Round each of two water intakes in a boat's 3 mm ABS bottom, a frame must join the hull, the drive tunnel and a removable guard, watertight; 200 a year. Taking x forward from the transom, y from the intake's middle and z up from the bottom's outside, the opening runs from x 12 to 368 and y ±62; the guard lies in it, flush, with its inner face at z 3 and M3 screws at x 36, 134, 246 and 330, y ±56, which need 5 mm long inserts, and it can push up with 350 N when the boat is set down. The tunnel's 5 mm side walls stand at y ±50 to ±55 with tabs 40 mm wide at x 85 and 290, its after wall ends at x 15, its ramp comes down on the frame ahead of x 360, and a thruster 96 mm wide must pass through.

The frame is bonded to an ABS hull and stays under water, so it is ABS too, routed from 8 mm plate with a 3 mm cutter. A laser would melt and char ABS this thick, and give off hydrogen cyanide. The thickness comes from the inserts: blind holes 6 mm deep take them and leave 2 mm above, so no screw opens a way for water.

The plate is a U, open aft against the tunnel's wall. Its mouth is 100 mm wide and ends at x 360, which passes the 96 mm thruster. Outside it is 148 mm wide and reaches x 392, so it laps the hull by 12 mm at each side and 24 mm ahead. The guard bears on a ledge inside the hull's opening, 11 mm wide at the sides and 7 mm ahead, and pushes the frame up without loading its screws.

Notches 40.2 mm long locate the side walls' tabs while the adhesive sets. The cutter leaves a 1.5 mm radius in the notches' corners, which are drawn sharp, so the tabs' two outer upright edges must be chamfered by 1 mm to go in. The screws stand well clear of them. The two fore corners have a 14 mm radius.

The part in build123d (millimetres):

```python
"""Tunnel foot. Bonded to the hull round the intake; the guard is screwed to it, and the sides' tabs stand in its notches."""

from build123d import *

DOWN = (Align.CENTER, Align.CENTER, Align.MAX)
WALL = 3
DUCT_X = 15
TUNNEL_W = 100
TUNNEL_END = 392
TUNNEL_FLANGE = 148
TUNNEL_FOOT_T = 8
TUNNEL_TABS, TUNNEL_TAB, MOUTH_X = (85, 290), 40, 360
INTAKE_X = 190
GUARD_PITCH = (56, 12.5)
GUARD_HOLES = [(INTAKE_X + k * GUARD_PITCH[0], y) for k in (-2.75, -1, 1, 2.5) for y in (-56, 56)]
PANEL_T, GLUE = 5, 0.1


def holes(places, d, depth, above=0):
    """Drills down from each place, starting a little above it."""
    with Locations(*places), Locations((0, 0, above)):
        Cylinder(d / 2, depth + above, align=DOWN, mode=Mode.SUBTRACT)


def at_height(points, z):
    return [Pos(x, y, z) for x, y in points]


FLIP = Rot(180, 0, 0)

with BuildPart() as foot:
    with BuildSketch(Plane.XY.offset(WALL)) as plan:
        with Locations((DUCT_X, 0)):
            Rectangle(TUNNEL_END - DUCT_X, TUNNEL_FLANGE, align=(Align.MIN, Align.CENTER))
        fillet(plan.vertices().group_by(Axis.X)[-1], 14)
        Rectangle(2 * MOUTH_X, TUNNEL_W, mode=Mode.SUBTRACT)
        with Locations(*((x, 0) for x in TUNNEL_TABS)):
            Rectangle(TUNNEL_TAB + 0.2, TUNNEL_W + 2 * (PANEL_T + GLUE), mode=Mode.SUBTRACT)
    extrude(amount=TUNNEL_FOOT_T)
    holes([place * FLIP for place in at_height(GUARD_HOLES, WALL)], 4, 6)

result = foot.part
```
